In the frame of a vending machine, this crosspiece ties two upright posts together, at the floor or the ceiling of the pick-up bay. The posts are 40 mm square steel tube with 3 mm walls, their facing sides are 435 mm apart, and the crosspiece must lie flush with them at front and back. On the lower front one, an M5 screw holds a door switch at mid-length of the front face, and a door stay pulls sideways with up to 620 N at 121 mm from the left post; 1,200 are needed a year.

The piece is a short beam with flush faces, so I use the posts' own section: 40 x 40 x 3 mm tube in S235, sawn square to 435 mm and welded between them. The stay bends it most at its lug: 620 x 121 x 314 / 435 = 54 N m. Over a section modulus of about 5,000 mm³ that is 11 MPa, so stiffness and weldability matter more than strength.

One 7 mm hole is drilled in the front wall at mid-length. It takes an M5 blind rivet nut for the switch, since a 3 mm wall is thin for a cut thread and can't be reached from behind. The welds close both ends of the tube, and the same hole lets hot air out. Every rail has it, so all 1,200 are one part.

The part in build123d (millimetres):

```python
"""Bay rail."""

from build123d import *

RIVET_NUT = {4: (6, 10), 5: (7, 11.5)}
SEAM = 535
TUBE, TUBE_WALL, TUBE_R = 40, 3, 4
HALF = TUBE / 2
LEFT_X = 60
BAY_X = (LEFT_X + HALF, SEAM - HALF)
CENTRE = ((0, 0),)


def point(axis, level, u, v):
    """The point at a level along an axis; u and v are the other two coordinates, in the order x, y, z."""
    return Vector({"x": (level, u, v), "y": (u, level, v), "z": (u, v, level)}[axis])


def span(ends):
    return ends[1] - ends[0]


def rod(d, start, end, at=CENTRE, axis="z", mode=Mode.ADD):
    with Locations(*[Plane(point(axis, (start + end) / 2, *p), z_dir=point(axis, 1, 0, 0)).location for p in at]):
        Cylinder(d / 2, abs(end - start), mode=mode)


def bore(d, start, end, at=CENTRE, axis="z"):
    rod(d, start, end, at, axis, Mode.SUBTRACT)


def box_tube(plane, length, side=TUBE, wall=TUBE_WALL, r=TUBE_R):
    with BuildSketch(plane) as section:
        RectangleRounded(side, side, r)
        RectangleRounded(side - 2 * wall, side - 2 * wall, r - wall, mode=Mode.SUBTRACT)
    extrude(section.sketch, length, plane.z_dir)


ends = BAY_X

with BuildPart() as part:
    box_tube(Plane.YZ, span(ends))
    bore(RIVET_NUT[5][0], -HALF, 0, [(span(ends) / 2, 0)], "y")  # vent for welding; on the lower front rail it also takes the door switch's rivet nut

result = part.part
```
